Design the platform that carries a compactor's engine above its vibrating plate. Datum: middle of its top surface.

- Four rubber mounts hold it from below. Their 60 mm faces are centred 255 mm ahead and behind, 167 to each side and 74 down; their M12 studs lean outward at 47 degrees.
- Engine feet: M8 bolts at 63 ahead and 99 behind, 7 and 83 to the left. The engine must shift 31 forward and 36 back.
- Two belts pass down through it, from 125 ahead to 28 behind, 144 to 173 left.
- Cage feet bolt flat to its sides, 225 from the middle: M10, 170 ahead and behind, 27 down.
- Handle lugs are welded at both rear corners, and a belt guard screws down at 155 ahead, 173 left.
- The oil filler plug of the exciter below, 169 ahead, 14 left and 124 down, must be in view from the front.

It is hoisted by the cage with 900 N and shaken at 70 Hz outdoors. 2,000 a year.

One 5 mm mild steel sheet, laser cut and folded, gives every neighbour a flat seat. The ends slope at 47 degrees to lie square on the mounts, and the sides drop 111 mm as skirts, which stiffen the top and take the cage's bolts. All bends share a 5 mm radius.

The studs lean apart, so closed holes couldn't drop over all four. Their 13 mm slots are open at the slopes' lower edges, and the deck is simply lowered on.

Four slots, 9 mm wide and about 80 long, let the engine slide and keep square-necked bolts from turning. The belt window is 182 x 56 mm, which leaves at least 4 mm round the running belts. A 10.5 mm hole takes a weld nut for the guard's screw. A 50 mm hole in the front slope gives a view of the oil filler plug.

The four corner seams between slopes and skirts are welded through, because open seams would crack under vibration; only the small bend reliefs stay open. Powder coat follows welding.

The model, in CadQuery:

```python
"""Deck. The middle of its top surface is at (0, 0, 215); the front points to -x, the left side to -y."""

import math
import cadquery as cq


def sin(angle): return math.sin(math.radians(angle))


def cos(angle): return math.cos(math.radians(angle))


def tan(angle): return math.tan(math.radians(angle))


SIDES = (-1, 1)
M10_CLEAR = 11
DECK_Z, DECK_L, DECK_W, DECK_T, DECK_R = 215, 387, 450, 5, 5
SLOPE, SLOPE_L, SKIRT_H, SEAM = 47, 124, 111, 0.5
SIGHT_D, SIGHT_AT = 50, (66, 22)
MOUNT_AT, MOUNT_Y, MOUNT_SLOT = 96, 167, 13
BELT_WINDOW = (-134, 48, -196, -140)  # from x, to x, from y, to y
ENGINE_SLIDE, NECK_SLOT, WELD_NUT_HOLE = (-31, 36), 9, 10.5  # the belts' centres close by 14 to fit them and open by 20 to tighten them
ENGINE_X = 3
ENGINE_Y = -120
ENGINE_FEET = [(x, y) for x in (-66, 96) for y in (37, 113)]
SLIDE_X, SLIDE_L = ENGINE_X + sum(ENGINE_SLIDE) / 2, ENGINE_SLIDE[1] - ENGINE_SLIDE[0]
GUARD_SCREW = (-155, -173)
HOOP_X = 170
HOOP_BOLT = 188
REAR_SLOPE = cq.Plane(origin=(DECK_L / 2, 0, DECK_Z), xDir=(cos(SLOPE), 0, -sin(SLOPE)), normal=(sin(SLOPE), 0, cos(SLOPE)))
TOP_X, TOP_Y = DECK_L / 2 - (DECK_R + DECK_T) * tan(SLOPE / 2), DECK_W / 2 - DECK_R - DECK_T
SLOPE_Y, SLOPE_START = DECK_W / 2 - DECK_T - SEAM, DECK_L / 2 - TOP_X
SKIRT_TOP, NOSE = DECK_R + DECK_T, (DECK_L / 2 + SLOPE_L * cos(SLOPE), SLOPE_L * sin(SLOPE))
SKIRT = [(DECK_L / 2 + SKIRT_TOP / tan(SLOPE), SKIRT_TOP), NOSE, (NOSE[0] - (SKIRT_H - NOSE[1]) * tan(SLOPE), SKIRT_H)]  # x, depth under the top


def deck_top():
    x0, x1, y0, y1 = BELT_WINDOW
    window = (
        cq.Workplane("XY", origin=((x0 + x1) / 2, (y0 + y1) / 2, DECK_Z))
        .rect(x1 - x0, y1 - y0)
        .extrude(-DECK_T)
        .edges("|Z")
        .fillet(6)
    )
    return (
        cq.Workplane("XY", origin=(0, 0, DECK_Z))
        .rect(2 * TOP_X, 2 * TOP_Y)
        .extrude(-DECK_T)
        .pushPoints([(SLIDE_X + x, ENGINE_Y + y) for x, y in ENGINE_FEET])
        .slot2D(SLIDE_L + NECK_SLOT / 2 + NECK_SLOT, NECK_SLOT)
        .cutBlind(-DECK_T)
        .pushPoints([GUARD_SCREW])
        .circle(WELD_NUT_HOLE / 2)
        .cutBlind(-DECK_T)
        .cut(window)
    )


def deck_slope(front):
    """A sloping end, x down the slope from the corner."""
    slope = (
        cq.Workplane(REAR_SLOPE)
        .moveTo((SLOPE_START + SLOPE_L) / 2, 0)
        .rect(SLOPE_L - SLOPE_START, 2 * SLOPE_Y)
        .extrude(-DECK_T)
        .pushPoints([(SLOPE_L, side * MOUNT_Y) for side in SIDES])
        .slot2D(2 * (SLOPE_L - MOUNT_AT) + MOUNT_SLOT, MOUNT_SLOT)
        .cutBlind(-DECK_T)
    )
    if front:
        slope = slope.pushPoints([SIGHT_AT]).circle(SIGHT_D / 2).cutBlind(-DECK_T)
    return slope


def deck_skirt():
    """A side, y down from the top."""
    return (
        cq.Workplane(cq.Plane(origin=(0, DECK_W / 2, DECK_Z), xDir=(1, 0, 0), normal=(0, 1, 0)))
        .polyline(SKIRT + [(-x, y) for x, y in SKIRT[::-1]])
        .close()
        .pushPoints([(side * HOOP_X, DECK_Z - HOOP_BOLT) for side in SIDES])
        .circle(M10_CLEAR / 2)
        .extrude(-DECK_T)
    )


def fold(radius, thickness, angle, length):
    """A bend about y, from the z axis toward +x."""
    return (
        cq.Workplane("YZ")
        .moveTo(0, radius + thickness / 2)
        .rect(length, thickness)
        .revolve(angle, (0, 0, 0), (1, 0, 0))
    )


# the four corner seams are welded through, over their whole length; their bend reliefs stay open
deck = deck_top()
end_fold = fold(DECK_R, DECK_T, SLOPE, 2 * TOP_Y).translate((TOP_X, 0, DECK_Z - SKIRT_TOP))
side_fold = (
    fold(DECK_R, DECK_T, 90, 2 * TOP_X)
    .translate((TOP_Y, 0, DECK_Z - SKIRT_TOP))
    .rotate((0, 0, 0), (0, 0, 1), 90)
)
for turn in (0, 180):
    for part in (end_fold, deck_slope(turn == 180), side_fold, deck_skirt()):
        deck = deck.union(part.rotate((0, 0, 0), (0, 0, 1), turn))

result = deck
```
